The feed tube of a pellet hopper needs holding where it passes a gearbox. The upright tube is 31.75 mm across, of stainless steel, and its axis stands 174 mm out from the gearbox's flat face. Two M6 threads in that face lie 50 mm apart on a level line, 22 mm below the height where the tube is to be held. Hopper and pellets weigh 13 kg. Somebody may lean on the hopper with 200 N sideways, 510 mm above this point; the tube's lower end sits in a socket 370 mm below it. The hopper is clean, bright stainless steel and is taken off as one piece with its tube. Build 30 a year.

Tube and hopper come off together, so the stay is welded to the tube and screwed to the gearbox. That makes it 304, like the tube.

It is an angle bent once from 4.76 mm plate, 72 mm wide. The level leg is 202 mm long and has a 32.05 mm hole, 0.3 mm over the tube for welding, with 12 mm of metal beyond it. The upright leg is 60 mm.

Leaning on the hopper makes the tube a lever over the stay: 200 x 880/370 = 476 N sideways. The wide leg takes that on edge at about 20 MPa. If the stay carried the whole weight alone, the bend would see 82 MPa, well under the steel's 210.

Outline and tube hole are laser-cut. The two 6.6 mm screw holes lie near the bend and would be pulled out of round, so they are drilled after bending.

CAD program (OpenSCAD, mm):

```openscad
// Hopper stay.

$fn = 96;

eps = 0.01;

function row(count, pitch, middle = 0) =
    [for (k = [0 : count - 1]) middle + (k - (count - 1) / 2) * pitch];

T5 = 4.76;
T16 = 15.88;
BEND_R = 6;  // inside radius of a bend
CLEAR_6 = 6.6;
RAM_X = -317;
CHEEK_X = [-81, 232];
SUPPORT_X = RAM_X + CHEEK_X[1];
STAND_OFF = 120;  // from the plate that carries the gearbox to the axis of the gearbox's output shaft
HEAD_X = SUPPORT_X + T16 + STAND_OFF;
GEAR_NOSE = 90;
HOPPER_X = 315;
FEED_D = 31.75;
WELD_PLAY = 0.3;
STAY_W = 72;
STAY_LEG = 60;
STAY_SCREWS = [for (y = row(2, 50)) [y, -22]];
STAY_L = HOPPER_X - HEAD_X - GEAR_NOSE;

function arc(centre, r, from, to, steps = $fn / 4) =
    [for (i = [0 : steps])
        let (a = from + (to - from) * i / steps)
        centre + r * [cos(a), sin(a)]];

// A hole down from z = 0, through a sheet of the given thickness.
module drill(d, depth) {
    translate([0, 0, -depth - eps])
        cylinder(d = d, h = depth + 2 * eps);
}

// An angle of bent sheet, edge on, with its outside corner at the origin.
module folded(t, length, leg) {
    radius = BEND_R + t;
    centre = [radius, -radius];
    polygon(concat(
        [[length, 0]],
        arc(centre, radius, 90, 180),
        [[0, -leg], [t, -leg]],
        arc(centre, BEND_R, 180, 90),
        [[length, -t]]
    ));
}

module stay() {
    difference() {
        rotate([90, 0, 0])
            linear_extrude(height = STAY_W, center = true)
                folded(T5, STAY_L + 28, STAY_LEG);

        translate([STAY_L, 0, 0])
            drill(FEED_D + WELD_PLAY, T5);

        for (p = STAY_SCREWS)
            translate([0, p[0], p[1]])
                rotate([0, -90, 0])
                    drill(CLEAR_6, T5);
    }
}

stay();
```
